A lockable front door for an indoor electrical cabinet, 3,000 a year. Datum: middle of the outer face; x right, y up, z towards the user.

It covers a 230 × 300 frame and rests on it at z -17. A lip round the opening stands 10 mm forward of that frame, with outer faces at x ±99 and y ±134. Equipment within x ±71 comes to about 5 mm behind the outer face.

Two butt hinges at y ±87 have leaves 26 long and 1.2 thick. One leaf is fixed inside the left wall; the other lies on the frame. The pin is at x -115.25, z -18.7, which leaves 0.4 mm over the frame at that side for paint.

The lock needs the standard 19 mm hole with upright flats 16 apart, at (86, 0). Two 5 mm lamps at (25, 51) and (25, 63) must show through a clear 151 × 33 × 0.5 film centred at (0, 57), whose edges people must not pick at. Loads are those of the hand.

A flat 1 mm sheet of this size would flap, so the door is a shallow tray in DC01 steel, 17 mm deep, with 9 mm returned edges. The returns stiffen it and give it a flat seat on the frame. They end 7 mm short of the lip.

The blank is punched and embossed on a turret press, then folded, and the corners are welded and dressed. The emboss is a 152 × 34 recess, 1 mm deep with sloping sides. The film lies 0.5 mm below the surface there, so its edge is protected, and the back still clears the equipment.

At each hinge the return is cut away over 30 mm, so that one leaf can lie against the wall and the other on the frame. The lock hole has 0.3 mm of play. Lamp holes are 5.5 mm. Four more of them, a 32 × 15 window and two 5 mm holes also lie in the recess.

CAD program (CadQuery, mm):

```python
"""Door."""

from math import cos, radians, sin
import cadquery as cq

T, BEND_R, SEAM, RELIEF = 1, 1, 0.2, 2.5
BEND = BEND_R + T
W = 230
H = 300
HINGE_YS = (-87, 87)
HINGE_NOTCH = 30
DOOR_DEPTH = 17
RETURN = 9
LAMP_X, LAMP_Y, LAMP_PITCH, LAMP_COLUMNS, LAMP_HOLE = 25, 57, 12, 18, 5.5
RECESS, RECESS_R, RECESS_DEPTH = (152, 34), 3, 1
WINDOW, WINDOW_X = (32, 15), -44
COUNTER_HOLES, COUNTER_HOLE = [(x, LAMP_Y + 3.5) for x in (-68, 68)], 5
LOCK_X = 86
LOCK_D = 19
LOCK_FLATS = 16
LOCK_PLAY = 0.3


def folds(plane, across, half):
    """Two opposite walls with their returns, folded back from a face on z = 0."""
    out = across / 2
    fold = (
        cq.Workplane(plane)
        .moveTo(out - RELIEF, 0)
        .lineTo(out - BEND, 0)
        .tangentArcPoint((out, -BEND), relative=False)
        .lineTo(out, BEND - DOOR_DEPTH)
        .tangentArcPoint((out - BEND, -DOOR_DEPTH), relative=False)
        .lineTo(out - RETURN, -DOOR_DEPTH)
        .lineTo(out - RETURN, T - DOOR_DEPTH)
        .lineTo(out - BEND, T - DOOR_DEPTH)
        .tangentArcPoint((out - T, BEND - DOOR_DEPTH), relative=False)
        .lineTo(out - T, -BEND)
        .tangentArcPoint((out - BEND, -T), relative=False)
        .lineTo(out - RELIEF, -T)
        .close()
        .extrude(half, both=True)
    )
    return fold.union(fold.rotate((0, 0, 0), (0, 0, 1), 180))


# Corner seams, reliefs and slits are TIG-welded shut and dressed with the hinges; drawn as bent
sides = folds("XZ", W, H / 2)

# the upper and lower returns lie between the upright ones
ends = folds("YZ", H, W / 2 - T - SEAM).cut(
    cq.Workplane(origin=(0, 0, -DOOR_DEPTH))
    .pushPoints([(-W / 2, 0), (W / 2, 0)])
    .box(2 * (RETURN + SEAM), 2 * H, 2 * RELIEF)
)

# corner reliefs
reliefs = cq.Workplane().rarray(W, H, 2, 2).box(2 * RELIEF, 2 * RELIEF, 2 * RELIEF)

door = (
    cq.Workplane()
    .rect(W - 2 * RELIEF, H - 2 * RELIEF)
    .extrude(-T)
    .union(sides)
    .union(ends)
    .cut(reliefs)
)

# slits for a short punch
slit = [(H / 2 - BEND, -BEND)] + [
    (H / 2 - BEND + RELIEF * cos(radians(a)), -BEND + RELIEF * sin(radians(a)))
    for a in (22.5, 67.5)
]
slits = (
    cq.Workplane("YZ", origin=(W / 2, 0, 0))
    .polyline(slit)
    .close()
    .extrude(RETURN + T, both=True)
    .mirror("YZ", union=True)
    .mirror("XZ", union=True)
)
door = door.cut(slits)

# embossed recess for the overlay
rim = (
    cq.Sketch()
    .rect(RECESS[0] + 2 * RECESS_DEPTH, RECESS[1] + 2 * RECESS_DEPTH)
    .vertices()
    .fillet(RECESS_R + RECESS_DEPTH)
)
floor = cq.Sketch().rect(*RECESS).vertices().fillet(RECESS_R)
recess = (
    cq.Workplane(origin=(0, LAMP_Y, 0))
    .placeSketch(rim, floor.moved(cq.Location((0, 0, -RECESS_DEPTH))))
    .loft(ruled=True)
)
door = door.union(recess.translate((0, 0, -T))).cut(recess)

lock = (
    cq.Sketch()
    .circle((LOCK_D + LOCK_PLAY) / 2)
    .rect(LOCK_FLATS + LOCK_PLAY, 2 * LOCK_D, mode="i")
)
door = door.cut(
    cq.Workplane(origin=(LOCK_X, 0, 0)).placeSketch(lock).extrude(-T - RECESS_DEPTH)
)
openings = (
    cq.Workplane()
    .moveTo(WINDOW_X, LAMP_Y)
    .rect(*WINDOW)
    .pushPoints(COUNTER_HOLES)
    .circle(COUNTER_HOLE / 2)
    .center(LAMP_X, LAMP_Y)
    .rarray(LAMP_COLUMNS, LAMP_PITCH, 3, 2)
    .circle(LAMP_HOLE / 2)
    .extrude(-T - RECESS_DEPTH)
)
door = door.cut(openings)

# the return is cut away for each hinge
notches = (
    cq.Workplane(origin=(0, 0, -DOOR_DEPTH))
    .pushPoints([(-W / 2, y) for y in HINGE_YS])
    .box(2 * (RETURN + T), HINGE_NOTCH, 2 * RELIEF)
)

result = door.cut(notches)
```
